The gate of a small locking carabiner swings on a rivet and carries its lock sleeve. Sizes in mm from the rivet's axis, along the gate.
- Frame's hinge leg: 3.2 thick, reaching 4.2 from the rivet.
- Rivet: 2.35, narrowing to 1.8 at 2.45 beyond the middle plane.
- Frame's nose: 2.5 thick from 28.9 on, inner face 2.1 inward of the axis; it stops the gate. Its key, 4.4 wide, 26.4 to 28.9, reaches 0.8 inward and pulls with up to 800 N.
- Sleeve: turns 100°; bore 7.1 from 3.9 to 10.3, 8.6 to 21, then 9.1. It must not slide off the tip.
- Sleeve spring: 6.6 inside when wound, 11 to 20; its 0.6 wire leg, 3.8 off the axis on the outward side, reaches 23.7.
- Closing spring, inside: 4.5 across, ends at 24.2, 65 N.
- Outdoors; 100,000 a year.

Nearly everything here is round about one axis, so I turn the gate from 7075-T6 bar, mill its slots and anodise it clear.

The hinge end is 7 mm across, to run in the sleeve's 7.1 mm bore. A 9 mm shoulder from 21.3 to 24 mm catches the sleeve's inner step, and a 1 mm notch in it holds the spring's leg. Below it the bar is waisted to 6.4 mm, so that the wound spring stays free. The closing spring has a 4.7 mm blind bore.

The fork slot is 3.3 mm wide. At the tip, a 2.8 mm slot with its floor at 2.1 mm stops on the nose, and flares outward to lead it in. Behind it a 5.4 mm pocket takes the key and pulls on its shoulders.

The bore thins the fork's cheeks at the rivet. The far one bears on the thin tail: 400 N / (1.05 × 1.8 mm) = 212 MPa, which 7075 carries.

CAD program (CadQuery, mm):

```python
"""Gate."""

from math import cos, radians, sin, tan
import cadquery as cq

GATE_D, GATE_HEEL, GATE_TIP, GATE_EDGE = 7, -3.9, 34.6, 0.6
FORK_W, NOSE_SLOT_W = 3.3, 2.8
FORK_END, NOSE_FLOOR = 5.5, 2.1                         # end of the hinge slot, floor of the nose slot
FLARE_X, FLARE_ANGLE = -1.8, 30                         # from here outward the nose slot opens, to lead the nose in
POCKET_W, POCKET_FROM, POCKET_TO, POCKET_FLOOR, POCKET_R = 5.4, 25.7, 29.2, 1, 0.5  # takes the nose's key
WAIST_D, WAIST_FROM = 6.4, 6.8                          # the sleeve spring winds down on it
SHOULDER_D, SHOULDER_FROM, SHOULDER_TO = 9, 21.3, 24    # keeps the sleeve on, and bears it close to the lock
NOTCH_W = 1                                             # through the shoulder, for the sleeve spring's leg
BORE_D, BORE_END, BORE_POINT = 4.7, 24.2, 140           # for the gate spring
RIVET_HOLE = 2.4
TAIL_HOLE = 1.85
RIVET_STEP, RIVET_CONE = 2.45, 118                      # its shoulder seats in the far cheek, so that setting can't pinch the fork
KEY_Z = 28.5


def stepped(d, tail_d, top, bottom):
    """Half the section of the rivet's shank, or of its hole."""
    cone = (d - tail_d) / 2 / tan(radians(RIVET_CONE / 2))
    return [(0, top), (d / 2, top), (d / 2, -RIVET_STEP), (tail_d / 2, -RIVET_STEP - cone), (tail_d / 2, bottom), (0, bottom)]


r = GATE_D / 2
gate = (
    cq.Workplane("XZ")
    .polyline([
        (BORE_D / 2, GATE_HEEL), (r, GATE_HEEL), (r, WAIST_FROM), (WAIST_D / 2, WAIST_FROM + 1), (WAIST_D / 2, SHOULDER_FROM),
        (SHOULDER_D / 2, SHOULDER_FROM), (SHOULDER_D / 2, SHOULDER_TO), (r, SHOULDER_TO), (r, GATE_TIP), (0, GATE_TIP),
        (0, BORE_END + BORE_D / 2 / tan(radians(BORE_POINT / 2))), (BORE_D / 2, BORE_END),
    ])
    .close()
    .revolve(360, (0, 0, 0), (0, 1, 0))
    .faces(">Z").edges().fillet(GATE_EDGE)
    .faces("<Z").edges(cq.selectors.RadiusNthSelector(-1)).fillet(GATE_EDGE)
)

fork = (
    cq.Workplane("YZ", origin=(0, 0, GATE_HEEL))
    .slot2D(2 * (FORK_END - GATE_HEEL), FORK_W, 90)
    .extrude(GATE_D, both=True)
)
nose_slot = (
    cq.Workplane("YZ", origin=(NOSE_FLOOR, 0, GATE_TIP))
    .slot2D(2 * (GATE_TIP - KEY_Z) + NOSE_SLOT_W, NOSE_SLOT_W, 90)
    .extrude(-GATE_D)
)
pocket = (
    cq.Workplane("YZ", origin=(POCKET_FLOOR, 0, (POCKET_FROM + POCKET_TO) / 2))
    .rect(POCKET_W, POCKET_TO - POCKET_FROM)
    .extrude(-GATE_D)
    .edges("|X").fillet(POCKET_R)
)
notch = (
    cq.Workplane("YZ", origin=(-WAIST_D / 2, 0, (SHOULDER_FROM + POCKET_FROM) / 2))
    .rect(NOTCH_W, POCKET_FROM - SHOULDER_FROM)
    .extrude(-GATE_D)
)

flare_x, flare_y = -GATE_D * cos(radians(FLARE_ANGLE)), GATE_D * sin(radians(FLARE_ANGLE))
flare = (
    cq.Workplane("XY", origin=(FLARE_X + NOSE_SLOT_W / 2 / tan(radians(FLARE_ANGLE)), 0, KEY_Z))
    .polyline([(0, 0), (flare_x, flare_y), (flare_x, -flare_y)])
    .close()
    .extrude(GATE_TIP - KEY_Z)
)
rivet_hole = (
    cq.Workplane("XY")
    .polyline(stepped(RIVET_HOLE, TAIL_HOLE, GATE_D, -GATE_D))
    .close()
    .revolve(360, (0, 0, 0), (0, 1, 0))
)

result = gate.cut(fork).cut(nose_slot).cut(pocket).cut(notch).cut(flare).cut(rivet_hole)
```
